A roller fairlead guides a winch's rope. This part holds it in front of the winch.

Datum: x forward from the drum's axis, z up from the shelf under the winch.
- Shelf: flat steel, ending at x = 88.
- Winch: four M10 bolts come up through the shelf at x = ±57, y = ±127. Its feet reach x = 76 and y = ±142.
- Fairlead: two M8 x 25 screws 168 mm apart, at z = 33, put in from the front through its 3 mm frame, with nuts behind. Its ears reach y = ±100. Its level rollers stand 27 mm ahead of its back, 16 mm above and below the screws.
- The rope must pass freely.
- Load: 15.6 kN in the rope, bent up to 30 degrees up or down. On the rollers that is 7.8 kN up or down and 2.1 kN back.
- Outdoors, wet. 60 a year.

The winch's own bolts can hold this piece, so it is an L of 8 mm S460MC: a foot clamped under the winch and an upright in front. It is laser-cut, folded and powder coated.

The upright's back is at x = 98, 22 mm ahead of the winch, as the screws stand out 14 mm behind it. It is 224 mm wide for the fairlead's ears; the foot widens to 292 mm under the winch's feet. A slot of 124 x 18 mm passes the rope. The fairlead's holes and the rope's slot lie within the brake's die, so the holes are drilled and the slot is milled after folding.

Pulled down, the foot rests on the shelf as far as its fold, which starts at x = 86: 7.8 kN x 47 mm over 224 x 8² / 6 gives 153 MPa. Pulled up, it is held at the bolts alone, and the section through their holes reaches 239 MPa, just past the yield of S235: 7.8 kN x 76 mm and 2.1 kN x 45 mm over 270 x 8² / 6.

The upright is weaker still. Level with the screws, slot and holes leave 87 mm of its width: 7.8 kN x 31 mm and 2.1 kN x 16 mm over 87 x 8² / 6 give 297 MPa, a quarter past that yield. S235 would limit the rope to about 8 kN at 30 degrees up. The part is therefore made of S460MC, which leaves a factor of 1.5 against yield at the full 15.6 kN, to be tested. At this thickness the steel is folded to a radius of 12 mm inside, as a tighter fold could crack.

The part in CadQuery (millimetres):

```python
"""Fairlead plate. Its foot lies under the winch, and narrows to the upright that carries the fairlead.
Here the drum's axis is at x = -1020, the shelf's top is at z = 611, and forward is -x."""

import cadquery as cq

CLEAR = {3: 3.4, 4: 4.5, 5: 5.5, 6: 6.6, 8: 9, 10: 11, 12: 13.5, 16: 17.5}


def grid(xs, ys):
    return [(x, y) for x in xs for y in ys]


def both(half, middle=0):
    return (middle - half, middle + half)


WINCH_X = -1020
WINCH_SEAT = 619
ROPE_D = 6
WINCH_BOLTS = grid(both(57.15, WINCH_X), both(127))  # 254 x 114.3 winch pattern
FAIRLEAD_PLATE_T, FAIRLEAD_PLATE_R = 8, 12  # S460MC, folded to 1.5 times its thickness
SHELF_Z = WINCH_SEAT - FAIRLEAD_PLATE_T
FAIRLEAD_X, FAIRLEAD_Z, FAIRLEAD_Y, FAIRLEAD_TOP, FAIRLEAD_FOOT_Y = -1126, 644, 112, 670, 146
ROPE_SLOT = (124, 18)
FAIRLEAD_BOLTS = grid(both(84), [FAIRLEAD_Z])  # 168 fairlead pattern


def whole(half):
    """A plan from its left half."""
    return half + [(x, -y) for x, y in reversed(half)]


neck = FAIRLEAD_X + FAIRLEAD_PLATE_T + FAIRLEAD_PLATE_R + 2
back = FAIRLEAD_X + FAIRLEAD_PLATE_T
bend_x, bend_z = back + FAIRLEAD_PLATE_R, WINCH_SEAT + FAIRLEAD_PLATE_R

# The upright and its bend, up to the neck
upright = (
    cq.Workplane("XZ")
    .moveTo(neck, SHELF_Z)
    .lineTo(bend_x, SHELF_Z)
    .tangentArcPoint((FAIRLEAD_X, bend_z), relative=False)
    .lineTo(FAIRLEAD_X, FAIRLEAD_TOP)
    .lineTo(back, FAIRLEAD_TOP)
    .lineTo(back, bend_z)
    .tangentArcPoint((bend_x, WINCH_SEAT), relative=False)
    .lineTo(neck, WINCH_SEAT)
    .close()
    .extrude(FAIRLEAD_Y, both=True)
    .edges("|X")
    .edges(">Z")
    .fillet(10)
)

foot = (
    cq.Workplane("XY", origin=(0, 0, SHELF_Z))
    .polyline(whole([(neck, -FAIRLEAD_Y), (WINCH_X - 74, -FAIRLEAD_FOOT_Y), (WINCH_X + 80, -FAIRLEAD_FOOT_Y)]))
    .close()
    .extrude(FAIRLEAD_PLATE_T)
)

winch_holes = (
    cq.Workplane("XY", origin=(0, 0, SHELF_Z))
    .pushPoints(WINCH_BOLTS)
    .circle(CLEAR[10] / 2)
    .extrude(FAIRLEAD_PLATE_T)
)
fairlead_holes = (
    cq.Workplane("YZ", origin=(FAIRLEAD_X, 0, 0))
    .pushPoints(FAIRLEAD_BOLTS)
    .circle(CLEAR[8] / 2)
    .extrude(FAIRLEAD_PLATE_T)
)
rope_slot = (
    cq.Workplane("YZ", origin=(FAIRLEAD_X, 0, 0))
    .center(0, FAIRLEAD_Z + ROPE_D)
    .slot2D(*ROPE_SLOT)
    .extrude(FAIRLEAD_PLATE_T)
)

result = upright.union(foot).cut(winch_holes).cut(fairlead_holes).cut(rope_slot)
```
